The last gear of a waterproof servo, needed 20,000 times a year, delivers 2.94 N·m at stall to a horn with the standard 25-tooth spline (5.9 mm) and an M3 screw. Above its underside it runs on a 10 × 3 mm bearing inside it from 0, and in one of 6 mm bore from 8.2 to 11.2, with a 6 × 1 mm O-ring above; the spline runs from 12.6 to 17.3. Its driver, 10.85 mm away, has 11 teeth of module 0.5, shifted +0.55, toothed from 0 to 4.95, for a reduction of 2.9, and a 14.75 mm wheel turns on that axis from 4.95 to 7.75. A sensor shaft, 3 mm with flats 1.8 mm apart, enters from below to height 6.0 and must turn without play, and fixed stops from radius 5.3 outward, between heights 4.95 and 7.8, must halt the gear.

Teeth, spline, stop and an internal flatted socket would take many cuts from bar, so the gear is metal injection moulded in 16MnCr5. It is then tapped, hardened, and ground at the two bearing seats.

It has 32 teeth, shifted -0.35, with a 4.5 mm face for 364 N at stall. The wall between the lower bearing's seat and the tooth roots is 2.2 mm. The upper journal is 5.995 mm, so that the inner ring slides on, and a 6.6 mm hub below gives it a shoulder while clearing the neighbouring wheel by 0.18 mm.

At the spline, twisting gives 2,940 N·mm / 26.2 mm³ = 112 MPa round the M3 thread. A lug 2.4 mm wide reaches out 8.1 mm to meet the stops.

Four small ribs in the socket bite 0.03 mm into each flat and take out the play. Solid metal, 3.4 mm thick, separates socket from screw hole, so water can't pass.

The part in CadQuery (millimetres):

```python
"""Output gear. Heights from the base of the servo's case; the gear's underside lies at 28.7. With stock: the moulded blank, before it is tapped and its bearing seats are ground."""

import math
import cadquery as cq

BLEND = 0.2
STAGES = [(0.3, 9, 0.45, 49, -0.45, 0.05), (0.3, 13, 0.6, 44, -0.07, 0.03), (0.3, 10, 0.45, 47, 0.08, 0.025), (0.5, 11, 0.55, 32, -0.35, 0.02)]
WHEELS = [(module, *wheel) for module, _, _, *wheel in STAGES]
PRESSURE_ANGLE, ROOT_FILLET = 20, 0.3  # the fillet's least height, in modules
WHEEL_Z = [25.05, 26.55, 33.65, 28.7]  # underside of each stage's wheel
WHEEL_FACE = [1, 1.7, 2.8, 4.5]  # 0.45 or more between faces that pass each other; the gears float 0.2
BEARING_D = 10
BEARING_W = 3
OUTER_RING_BORE = 8.6
UPPER_BEARING_Z = 36.9
GEAR_SEAT = 9.99
JOURNAL_D = 5.995
HUB_D, RING_RELIEF = 6.6, 0.3
SPLINE_TEETH, SPLINE_D, SPLINE_ROOT, SPLINE_LAND = 25, 5.9, 5.3, 0.08  # standard 25T servo spline
SPLINE_Z, SPLINE_TOP = 41.3, 46
SHAFT_THREAD, SHAFT_THREAD_L, SHAFT_CORE, SHAFT_CORE_L, SHAFT_SINK = 3, 5.5, 2.5, 7.5, 3.7
SOCKET_W, SOCKET_FLATS, SOCKET_TOP = 3.05, 1.9, 35.1  # drives the potentiometer
SOCKET_RIB_R, SOCKET_RIB_L, SOCKET_RIB_PITCH, SOCKET_BITE = 0.25, 1.3, 1.6, 0.03  # four short ribs bite the end of its brass flats and leave no backlash
STOP_LUG_W, STOP_LUG_REACH, STOP_LUG_TOP = 2.4, 8.1, 36.5
POT_FLATS = 1.8


def level(z):
    return cq.Workplane("XY", origin=(0, 0, z))


def polar(radius, degrees):
    return radius * math.cos(math.radians(degrees)), radius * math.sin(math.radians(degrees))


def tip_diameter(gear):
    module, teeth, shift, _ = gear
    return module * (teeth + 2 + 2 * shift)


def root_radius(gear):
    module, teeth, shift, _ = gear
    return module * (teeth / 2 - 1.25 + shift)


def flank(gear, tip_d=None, less=0.0):
    """One involute flank from the root fillet to the tip, as (radius, degrees from the tooth's middle); less thins the tooth."""
    module, teeth, shift, backlash = gear
    pressure, pitch = math.radians(PRESSURE_ANGLE), module * teeth / 2
    base = pitch * math.cos(pressure)
    start, tip = max(base, root_radius(gear) + ROOT_FILLET * module), ((tip_d or tip_diameter(gear)) - less) / 2
    thickness = module * (math.pi / 2 + 2 * shift * math.tan(pressure)) - backlash - less
    involute = lambda angle: math.tan(angle) - angle
    half = lambda r: math.degrees(thickness / 2 / pitch + involute(pressure) - involute(math.acos(min(base / r, 1))))
    return [(r, half(r)) for r in (start, (start + tip) / 2, tip)]


def gear_outline(workplane, gear):
    """An involute spur gear with round roots and one tooth on +x."""
    points, teeth = flank(gear), gear[1]
    (start, foot), (tip, _), step = points[0], points[-1], 360 / teeth
    outline = workplane.moveTo(*polar(start, -foot))
    for k in range(teeth):
        middle = k * step
        rising, falling = ([polar(r, middle + side * a) for r, a in points] for side in (-1, 1))
        outline = (
            outline.threePointArc(rising[1], rising[2])
            .threePointArc(polar(tip, middle), falling[2])
            .threePointArc(falling[1], falling[0])
            .threePointArc(polar(root_radius(gear), middle + step / 2), polar(start, middle + step - foot))
        )
    return outline.close()


def spline_points(play=0.0):
    """The corners of the 25T serration, with one tooth on +x."""
    step, land = 360 / SPLINE_TEETH, math.degrees(SPLINE_LAND / SPLINE_D)
    tip, root = SPLINE_D / 2 + play, SPLINE_ROOT / 2 + play
    tooth = [(root, land - step / 2), (tip, -land), (tip, land), (root, step / 2 - land)]
    return [polar(r, k * step + a) for k in range(SPLINE_TEETH) for r, a in tooth]


stock = 0.0

foot, face_top = WHEEL_Z[3], WHEEL_Z[3] + WHEEL_FACE[3]
journal = (
    level(face_top)
    .circle(JOURNAL_D / 2 + stock)
    .extrude(SPLINE_Z - face_top)
    .faces(">Z")
    .edges()
    .chamfer(BLEND + stock)  # lead-in for bearing and seal
)
hub = level(face_top).circle(HUB_D / 2).extrude(UPPER_BEARING_Z - face_top)
stop_lug = level(face_top).box(STOP_LUG_REACH, STOP_LUG_W, STOP_LUG_TOP - face_top, centered=(False, True, False))
spline = level(SPLINE_Z - BLEND).polyline(spline_points()).close().extrude(SPLINE_TOP - SPLINE_Z + BLEND)

# lead-in for the horn
lead_in_r = SPLINE_ROOT / 2 - 0.1
lead_in = (
    cq.Workplane("XZ")
    .polyline([(lead_in_r, SPLINE_TOP), (lead_in_r + 1, SPLINE_TOP - 1), (lead_in_r + 1, SPLINE_TOP)])
    .close()
    .revolve(360, (0, 0, 0), (0, 1, 0))
)

gear = (
    gear_outline(level(foot), WHEELS[3])
    .extrude(WHEEL_FACE[3])
    .union(journal)
    .union(hub)
    .union(stop_lug)
    .union(spline)
    .cut(lead_in)
)

# seat of the lower bearing and the sensor's socket
gear = (
    gear.cut(level(foot).circle(GEAR_SEAT / 2 - stock).extrude(BEARING_W))
    .cut(cq.Workplane(obj=cq.Solid.makeCone(BEARING_D / 2 + 0.2, BEARING_D / 2 - 0.2, 0.4, pnt=cq.Vector(0, 0, foot))))
    .cut(level(foot).circle(OUTER_RING_BORE / 2).extrude(BEARING_W + RING_RELIEF))
    .cut(level(foot).rect(SOCKET_W, SOCKET_FLATS).extrude(SOCKET_TOP - foot))
)
ribs = (
    level(SOCKET_TOP - SOCKET_RIB_L)
    .rarray(SOCKET_RIB_PITCH, POT_FLATS + 2 * (SOCKET_RIB_R - SOCKET_BITE), 2, 2)
    .circle(SOCKET_RIB_R)
    .extrude(SOCKET_RIB_L)
)
gear = gear.union(ribs)

gear = gear.faces(">Z").workplane(origin=(0, 0, SPLINE_TOP)).cskHole(SHAFT_CORE, SHAFT_SINK, 90, depth=SHAFT_CORE_L)
if not stock:
    gear = gear.faces(">Z").workplane(origin=(0, 0, SPLINE_TOP)).hole(SHAFT_THREAD, SHAFT_THREAD_L)

result = gear
```
